Each corner of a wheeled robot station has a levelling foot set out to the side, and this part links the foot to the vertical pin that it hangs from. From the pin's axis, the foot's M12 stud stands parallel at 22 mm toward the cabinet and 75 mm along it, and reaches 33 mm up into the part; the cabinet's side is 67 mm inward, and nothing may stand more than 30 mm outward. The pin ends 1 mm above the part's underside, with a 1 mm chamfer. It is 20.06 mm across where it enters from above, with a 24 mm shoulder and a 30 mm sleeve bearing on the top face. When the station is about to tip, one foot carries 0.9 kN; 480 are needed a year, for left and right corners, indoors.

The foot's push acts 78 mm from the pin, so the pin's seat must resist 883 × 0.078 = 69 N m without working loose. Depth does that best. In a block 36 mm high, the pin grips over 33.5 mm between the chamfers, and the seat's peak pressure is 6 × 69,000 / (20 × 33.5²) = 18 MPa, which 6061-T6 takes easily. The height also covers the stud's 33 mm of thread.

The plan is a plain rectangle, 85 × 128 mm with 4 mm corners. It stays 3 mm clear of the cabinet and ends 21 mm outside the pin's axis, which leaves 11 mm of wall beside the seat.

The 20 mm seat is bored for a press fit, and the M12 thread goes right through. Turned over, the same part serves the opposite hand, so the seat has a 0.5 mm chamfer at both ends. With only one, the pin would enter half of the arms over a sharp edge, which can also hold its shoulder off the face. The lower chamfer ends below the pin and takes none of its grip. The part is milled from bar and tumbled, then painted.

CAD program (build123d, mm):

```python
"""Outrigger arm."""

import math
from collections import namedtuple
from build123d import *

PITCH = {2.5: 0.45, 3: 0.5, 4: 0.7, 5: 0.8, 6: 1, 8: 1.25, 10: 1.5, 12: 1.75, 14: 1, 16: 1.5, 25: 1.5}
LEAD_IN = 0.5  # chamfer at both ends of the pin's seat
DRILL_POINT = 140
SPOT_CLEAR = 4  # each hole's cutting shape starts this much above the face
Holes = namedtuple("Holes", "kind face level points d depth frame", defaults=[Location()])
WAYS = {"+X": (1, 0, 0), "-X": (-1, 0, 0), "+Y": (0, 1, 0), "-Y": (0, -1, 0), "+Z": (0, 0, 1), "-Z": (0, 0, -1)}
CENTRE = [(0, 0)]


def polar(r, angle):
    return r * math.cos(math.radians(angle)), r * math.sin(math.radians(angle))


def mouths(holes, lift=0):
    """The place of each hole's mouth, with z pointing out of it."""
    way, places = Vector(WAYS[holes.face]), []
    for point in holes.points:
        k = "XYZ".index(holes.face[1])
        at = (*point[:k], holes.level, *point[k:])
        places.append(holes.frame * Plane(Vector(at) + way * lift, x_dir=(0, 1, 0) if holes.face[1] == "X" else (1, 0, 0), z_dir=way).location)
    return places


def drilling(holes):
    """Diameter and full depth of the drill that makes these holes."""
    if holes.kind in ("tap", "thread"):
        return round((holes.d - PITCH[holes.d]) * 20) / 20, holes.depth + (3 if holes.kind == "tap" else 2.5) * PITCH[holes.d]
    return (round(holes.d) - (0.2 if holes.d < 13 else 0.25) if holes.kind == "ream" else holes.d), holes.depth + 0.5


def hole_shape(holes):
    r, (core, deep) = holes.d / 2, drilling(holes)
    wall = [(r, SPOT_CLEAR), (r, -holes.depth)]
    if holes.kind == "seat":
        wall[:1] = [(r + 2 * LEAD_IN, SPOT_CLEAR), (r + 2 * LEAD_IN, LEAD_IN), (r, -LEAD_IN)]
    if holes.kind in ("flat", "round", "seat"):
        floor = [(0, -holes.depth)]
    else:
        floor = [(core / 2, -holes.depth)] * (core < holes.d) + [(core / 2, -deep), (0, -deep - core / 2 / math.tan(math.radians(DRILL_POINT / 2)))]
    return Solid.revolve(Face(Wire.make_polygon([(u, 0, v) for u, v in [(0, SPOT_CLEAR), *wall, *floor]])), 360, Axis.Z)


def bore(*groups):
    """Cuts groups of holes into the part that is being built."""
    for holes in groups:
        with Locations(*mouths(holes)):
            add(hole_shape(holes), mode=Mode.SUBTRACT)


def track(corners):
    """An outline round corner circles (x, y, radius), anticlockwise; a hollow corner has a negative radius. Gives each corner's first and last point."""
    leave, meet = [], []
    for (x0, y0, r0), (x1, y1, r1) in zip(corners, corners[1:] + corners[:1]):
        normal = math.degrees(math.atan2(y1 - y0, x1 - x0) - math.acos(round((r0 - r1) / math.hypot(x1 - x0, y1 - y0), 12)))
        u, v = polar(1, normal)
        leave.append((x0 + r0 * u, y0 + r0 * v))
        meet.append((x1 + r1 * u, y1 + r1 * v))
    return list(zip(meet[-1:] + meet[:-1], leave))


def loop(corners):
    if len(corners) == 1:
        return Wire.make_circle(corners[0][2], Plane((*corners[0][:2], 0)))
    ends, edges = track(corners), []
    for (x, y, r), (a, b), (following, _) in zip(corners, ends, ends[1:] + ends[:1]):
        if r:
            edges.append(Edge.make_tangent_arc(a, ((y - a[1]) / r, (a[0] - x) / r, 0), b))
        if math.dist(b, following) > 1e-6:
            edges.append(Edge.make_line(b, following))
    return Wire(edges)


def outline(outer, *inner):
    return Face(loop(outer), [loop(corners) for corners in inner])


def rect(x0, x1, y0, y1, r=0):
    return [(x0 + r, y0 + r, r), (x1 - r, y0 + r, r), (x1 - r, y1 - r, r), (x0 + r, y1 - r, r)]


WIDTH = 600
OUTRIGGER_X = 367
ARM_H = 36
JACK_SEAT = 20
FOOT_AT = (-22, 75)
OUTRIGGER_ARM = rect(WIDTH / 2 + 3 - OUTRIGGER_X, 21, -30, 98, 4)
OUTRIGGER_ARM_HOLES = dict(pin=Holes("seat", "+Z", ARM_H / 2, CENTRE, JACK_SEAT, ARM_H + 0.5), foot=Holes("thread", "+Z", ARM_H / 2, [FOOT_AT], 12, ARM_H))

with BuildPart() as arm:
    extrude(outline(OUTRIGGER_ARM), ARM_H / 2, both=True)
    bore(*OUTRIGGER_ARM_HOLES.values())
    rims = arm.faces().sort_by(Axis.Z)[0].edges().filter_by(GeomType.CIRCLE)
    chamfer(rims.sort_by(SortBy.RADIUS)[-1], LEAD_IN)  # the seat's other end, where the pin enters when the part is turned over

result = arm.part
```
